Cooling air in the belly of our drone carries rain past the back of a lamp. Design the cap that keeps it off the lamp's circuit board.

Take the belly floor as Z 0 and the lamp's axis as centre. On the floor lies the lens flange, 16.8 mm across and 1.2 mm thick. On that sits the board, 11 × 16 mm with R3 corners, its back at Z 2.0. Its parts and plug need room to Z 4. One round lead, 1.0 mm thick, leaves upward along the axis.

A sensor stands 10.5 mm from the axis on one side, metal fins 10.6 mm from it on the other, and a metal tray hangs 12 mm above the floor. The board may reach about 90 °C, in air from −20 to 50 °C. We build 30,000 aircraft a year, with one cap each.

A plain round cup does this job, provided it closes on the lead and stands the warmth of the board. EPDM stands both water and 90 °C, and it stretches over the lead where a hard cap would need a separate grommet. It is pressed in a simple mould parted at the rim.

The board's corners reach 8.6 mm from the axis. The inside is 17.8 mm across at the rim, which leaves about 0.25 mm there and 0.5 mm round the lens flange. With a 0.8 mm wall the outside is 19.4 mm, 0.8 mm short of the sensor.

The cup is 5 mm high with a 0.8 mm roof, so its inside ends at Z 4.2, just above the parts. The hole in the roof is 0.8 mm across. At 1.0 mm, the lead's own size, the rubber would touch the lead but not squeeze it, and water could creep down to the board. The lead stretches the smaller hole by a quarter, and the rubber closes round it. The flat rim, 0.8 mm wide, is the face that is bonded to the floor. The walls taper by 0.1 mm to leave the mould.

The part in CadQuery (millimetres):

```python
"""Lamp cap. Keeps the wet cooling air off the belly lamp's board. The lead's hole is 0.8 mm, so that it grips the 1.0 mm lead."""

import cadquery as cq

LAMP_CAP_D, LAMP_CAP_H, LAMP_CAP_WALL = 19.4, 5, 0.8

r, roof = LAMP_CAP_D / 2, LAMP_CAP_H - LAMP_CAP_WALL
cap = (
    cq.Workplane("XZ")
    .polyline([
        (r, 0),
        (r - 0.1, LAMP_CAP_H - 0.5),
        (r - 0.6, LAMP_CAP_H),
        (0.4, LAMP_CAP_H),
        (0.4, roof),
        (r - LAMP_CAP_WALL - 0.1, roof),
        (r - LAMP_CAP_WALL, 0),
    ])
    .close()
    .revolve(360, (0, 0, 0), (0, 1, 0))
)

result = cap
```
